Four posts hold up the electrical shelf in a warehouse robot's tail, over the battery. That's 1,200 posts a year.

Each stands on the steel floor plate, and the shelf's underside is 185 mm above that plate. The shelf is 5 mm aluminium with a 6.6 mm hole over each post's axis. Towards the robot's middle, a steel wall's face runs 9 mm from the axis. On the other side the shelf's folded lip hangs 15.5 mm from it.

Shelf and electrics weigh about 10 kg. When the robot docks, the charger's brushes push the shelf along the robot with 100 N in all. Technicians must be able to lift the shelf off from above. It's dry in there.

Round bar is the simplest thing that fits between the wall and the lip. I take 16 mm S235, which leaves 1 mm to the wall and 7.5 mm to the lip. It is sawn to 185 mm, tapped at the top, welded to the floor plate and powder coated with the frame.

A 16 mm M6 screw through the 5 mm shelf goes 11 mm into the post, so the thread is 14 deep. The technician undoes it from above.

The docking push is the main load that bends it. If one post took all 100 N at its top, the moment would be 18.5 N m on 402 mm³, or 46 MPa. Shared by four it is about 12. The 10 kg of weight hardly counts.

The part in OpenSCAD (millimetres):

```openscad
// Shelf post.

$fn = 96;
eps = 0.01;

BASE_Z = 28;
BASE_T = 12;
FLOOR = BASE_Z + BASE_T;
SHELF_Z = 230;
SHELF_T = 5;
PITCH = 1;  // M6

length = SHELF_Z - SHELF_T - FLOOR;

// Blind thread from mouth down to end, with the core hole three pitches deeper.
module tapped(m, mouth, end) {
    translate([0, 0, end])
        cylinder(d = m, h = mouth - end + eps);
    translate([0, 0, end - 3 * PITCH])
        cylinder(d = m - PITCH, h = 3 * PITCH + eps);
}

difference() {
    cylinder(d = 16, h = length);
    tapped(6, length, length - 14);
}
```
